In a robot wrist joint this part joins the gear to the next link, and passes 40 N m at peak. From its output face as z = 0, going inward, it carries a crossed roller bearing of 70 mm bore from −11 to −16, and a gear ring 60 mm across from −9.8 to −15.8, with a 0.2 mm friction shim in front and six M3 screws on a 54 mm circle at 0°. A clamp ring presses bearing and gear ring from behind. A 74 mm lip seal runs on it at −7 to −9.5. The link has a 74 mm pilot, six M4 on the same circle at 30° and a 3 mm dowel 33 mm out at 0°. A 40.8 mm wave generator is fitted through its middle, which a lid then closes: a 44.98 mm pilot and three ears, 6.6 mm wide and 3 mm thick, with M2.5 screws on that circle at 13.5°. The year's need is 200.

All its seats are concentric, so it is turned from 7075-T6 tube and then drilled on the mill. The rim is 73.92 mm, which slips into the link's pilot, and steps down to 70 mm for the bearing. That seat ends at −15.6, 0.4 mm short of the bearing's rear face, so the clamp ring presses the race and not the flange.

The gear ring sits in a 60.01 mm recess, 6 mm deep. With 0.01 mm of play it stays on the joint's axis. The 45 mm bore passes the wave generator and centres the lid, whose ears lie in pockets 3.1 mm deep, so they stay 0.1 mm under the face.

Each ring of six screws shares 40 / (6 × 0.027) = 247 N per screw, which friction carries. The M3 threads run through 9.6 mm of metal. The rim stays bare, so its wear under the seal's lip is to be tested.

CAD program (FreeCAD, mm):

```python
"""Wrist flange."""

import FreeCAD as App
import Part
from FreeCAD import Vector

WIDE_SLIP = 0.08  # play of the wide pilots
FINE = 0.01
LEAD = 0.5  # lead-in chamfer


class Drive:
    """Sizes of a joint drive. Its axis is z; the output face is z = 0 and the motor lies below."""

    def __init__(self, rim_d, pilot_h, ring_t, roller, dowel, spline_d, spline_w, spline_pcd,
                 spline_screw, link_screw, screws, teeth_d, z_lid):
        self.rim_d = rim_d
        self.roller = roller
        self.dowel = dowel
        self.spline_d = spline_d
        self.spline_pcd = spline_pcd
        self.spline_screw = spline_screw
        self.link_screw = link_screw
        self.screws = screws
        self.z_race = -pilot_h - ring_t  # top of the crossed roller bearing
        self.z_clamp = self.z_race - roller[2]
        self.z_teeth = self.z_clamp + HEEL  # rear face of the circular spline
        self.z_spline = self.z_teeth + spline_w
        self.dowel_r = rim_d / 2 - 4
        self.lid_d = teeth_d + 2  # passes the wave generator
        self.z_ears = z_lid - LID_EAR_T
        self.ear_angles = spaced(screws // 2, 81 / screws)  # between a spline screw and a link screw


def spaced(count, start=0):
    return [start + 360 * k / count for k in range(count)]


SHIM_T = 0.2
HEEL = 0.2
LID_EAR_T = 3
LID_POCKET_W = 7
LID_SCREW = (2.5, 8)
SMALL = Drive(  # A6 and A7
    rim_d=74, pilot_h=7, ring_t=4, roller=(70, 81, 5), dowel=(3, 8),
    spline_d=60, spline_w=6, spline_pcd=54, spline_screw=(3, 16), link_screw=(4, 12), screws=6, teeth_d=43,
    z_lid=-0.1)


def turn(profile):
    """Revolves a profile of (r, z) points about the z axis."""
    points = [Vector(r, 0, z) for r, z in profile]
    face = Part.Face(Part.makePolygon(points + points[:1]))
    return face.revolve(Vector(0, 0, 0), Vector(0, 0, 1), 360)


def polar(r, angles, z=0):
    """Places on a circle."""
    return [App.Rotation(Vector(0, 0, 1), a).multVec(Vector(r, 0, z)) for a in angles]


def drill(part, d, depth, places):
    """Cuts a set of holes."""
    return part.cut([Part.makeCylinder(d / 2, depth, place, Vector(0, 0, -1)) for place in places])


def output_flange_profile(s):
    """Its bore passes the wave generator, which goes in last, when the two splines stand round and centred."""
    rim, seat, bore = (s.rim_d - WIDE_SLIP) / 2, s.roller[0] / 2, s.lid_d / 2
    spline, floor = (s.spline_d + FINE) / 2, s.z_spline + SHIM_T
    rear = s.z_teeth + HEEL
    return [
        (bore, -LEAD), (bore + LEAD, 0),
        (rim - LEAD, 0), (rim, -LEAD),
        (rim, s.z_race), (seat, s.z_race),
        (seat, rear + LEAD), (seat - LEAD, rear),
        (spline + LEAD, rear), (spline, rear + LEAD),
        (spline, floor), (bore, floor),
    ]


def ears(s, width):
    """The lid's ears, or their pockets."""
    outer, half, z = s.spline_pcd / 2, width / 2, s.z_ears
    inner = outer - 10
    a, b = Vector(inner, -half, z), Vector(outer, -half, z)
    c, d = Vector(outer, half, z), Vector(inner, half, z)
    slot = Part.Face(Part.Wire([
        Part.LineSegment(a, b).toShape(),
        Part.Arc(b, Vector(outer + half, 0, z), c).toShape(),
        Part.LineSegment(c, d).toShape(),
        Part.Arc(d, Vector(inner - half, 0, z), a).toShape(),
    ]))
    return [slot.rotated(Vector(0, 0, 0), Vector(0, 0, 1), angle) for angle in s.ear_angles]


s = SMALL
floor = s.z_spline + SHIM_T
screw_r = s.spline_pcd / 2

flange = turn(output_flange_profile(s))
pockets = [ear.extrude(Vector(0, 0, -s.z_ears)) for ear in ears(s, LID_POCKET_W)]
flange = flange.cut(pockets)

# spline screws
flange = drill(flange, s.spline_screw[0], -floor, polar(screw_r, spaced(s.screws)))
# link screws
flange = drill(flange, s.link_screw[0], -floor, polar(screw_r, spaced(s.screws, 180 / s.screws)))
# dowel: the reamed hole, then its core
dowel_depth = s.dowel[1] / 2 + 0.5
flange = drill(flange, s.dowel[0], dowel_depth, polar(s.dowel_r, [0]))
flange = drill(flange, s.dowel[0] - 0.2, dowel_depth + 1, polar(s.dowel_r, [0]))
# lid screws
flange = drill(flange, LID_SCREW[0], s.z_ears - floor, polar(screw_r, s.ear_angles, s.z_ears))

result = flange.removeSplitter()
Part.show(result)
```
